- Upper half of a gravity magazine: holds at least 19 steel blanks, 20 mm thick, in one layer.
- Datum: the knee where the undersides of this floor and the chute's meet, on the centre line. The floor rises at 10° from there and starts 1 mm up the slope; the chute that follows slopes at 5°.
- Stands: two plates 220 mm apart. M5 screws 12, 90 and 375 mm up the slope, 17 mm above the datum plane.
- Bridge to the chute: one M5 screw a side, 20 mm up, 43 mm above.
- Blank guides: M5 screws 49 and 349 mm up, set anywhere from 64 to 91 mm off centre.
- Gate: M8 clamps in both walls, 54 mm above, 138 and 325 mm up; they slide 78 mm downhill.
- Load: 250 N, when a box of blanks is set down.
- Coolant mist. 120 a year.

Nineteen blanks need 380 mm. The bin is 404 mm long, with walls on three sides and its low end open to the chute. It is one piece of 3 mm S235, laser cut and folded, 220 mm wide outside to fit between the stands.

If a 100 mm strip of floor took the whole 250 N at mid-span, it would see 13,750 / 150 = 92 MPa, well below the steel's 235.

The walls are 100 mm high. At the low end they are cut back by 5°, so that they meet the chute's walls without a clash. Two slots in each wall guide the gate's clamps. Their 90 mm between end centres covers the 78 mm of travel with 12 mm to spare. Cross slots in the floor let the guides follow the blank's length.

The part in CadQuery (millimetres):

```python
"""Hopper bin, drawn with its floor level: the origin is the datum, and uphill is -Y."""

import math
import cadquery as cq

CLEAR = {3: 3.4, 4: 4.5, 5: 5.5, 6: 6.6, 8: 9, 12: 13.5}  # ISO 273, medium
THICK = 3
SHAFT_L = 100
HOPPER_W = 220
HOPPER_H = 100
CHUTE_SLOPE, BIN_SLOPE, BIN_L = 5, 10, 405
BIN_HOLE_Y = (-12, -90, -375)
WALL_HOLE_Z = 17
CLAMP_Y = (-138, -325)
CLAMP_Z = 54
CLAMP_SLOT = 90
GUIDE_PLAY = 0.5  # a blank's end play between the guides, too little for it to skew and wedge
GUIDE_X = (SHAFT_L + GUIDE_PLAY) / 2
GUIDE_HOLE_X = GUIDE_X + 16
GUIDE_SLOT = (-2, 25)
BIN_GUIDE_Y = -199
BIN_GUIDE_HOLES = 150
BRIDGE_HOLE_Y = (-12, 16)
BRIDGE_HOLE_Z = 46
WALL_X = HOPPER_W / 2
FRONT_Y = -1
BEND = 2 * THICK  # outside radius; inside radii are one thickness
RELIEF = THICK / 2


def folded(workplane, length):
    """A flange with its bend, from the edge of the flat web: local x is outward and y is up."""
    return (
        workplane.moveTo(-0.2, 0)
        .lineTo(0, 0)
        .tangentArcPoint((BEND, BEND), relative=False)
        .lineTo(BEND, HOPPER_H)
        .lineTo(BEND - THICK, HOPPER_H)
        .lineTo(BEND - THICK, BEND)
        .tangentArcPoint((0, THICK), relative=False)
        .lineTo(-0.2, THICK)
        .close()
        .extrude(length)
    )


web_x = WALL_X - BEND
web_y = -BIN_L + BEND
web = cq.Workplane("XY", origin=(0, web_y, 0)).box(
    2 * web_x, FRONT_Y - web_y, THICK, centered=(True, False, False)
)
side = folded(cq.Workplane("XZ", origin=(web_x, FRONT_Y, 0)), FRONT_Y - web_y - RELIEF)
end = folded(
    cq.Workplane(cq.Plane((web_x - RELIEF, web_y, 0), (0, -1, 0), (-1, 0, 0))),
    2 * (web_x - RELIEF),
)
part = web.union(side).union(side.mirror("YZ")).union(end)

# The front edges of the walls lean back
lean = HOPPER_H * math.tan(math.radians(BIN_SLOPE - CHUTE_SLOPE))
part = part.cut(
    cq.Workplane("YZ")
    .polyline([(FRONT_Y, 8), (FRONT_Y, HOPPER_H), (FRONT_Y - lean, HOPPER_H)])
    .close()
    .extrude(WALL_X, both=True)
)

# Clamp slots
part = part.cut(
    cq.Workplane("YZ")
    .pushPoints([(y + CLAMP_SLOT / 2, CLAMP_Z) for y in CLAMP_Y])
    .slot2D(CLAMP_SLOT + 8.5, 8.5)
    .extrude(WALL_X, both=True)
)

# Wall holes, and the bridge's hole turned into the bin's level frame
slope = math.radians(BIN_SLOPE)
bridge_hole = (
    BRIDGE_HOLE_Y[0] * math.cos(slope) - BRIDGE_HOLE_Z * math.sin(slope),
    BRIDGE_HOLE_Y[0] * math.sin(slope) + BRIDGE_HOLE_Z * math.cos(slope),
)
part = part.cut(
    cq.Workplane("YZ")
    .pushPoints([(y, WALL_HOLE_Z) for y in BIN_HOLE_Y] + [bridge_hole])
    .circle(CLEAR[5] / 2)
    .extrude(WALL_X, both=True)
)

# Guide slots in the floor
part = part.cut(
    cq.Workplane("XY", origin=(0, BIN_GUIDE_Y, 0))
    .rarray(2 * GUIDE_HOLE_X + sum(GUIDE_SLOT), 2 * BIN_GUIDE_HOLES, 2, 2)
    .slot2D(GUIDE_SLOT[1] - GUIDE_SLOT[0] + CLEAR[5], CLEAR[5])
    .extrude(THICK)
)

result = part
```
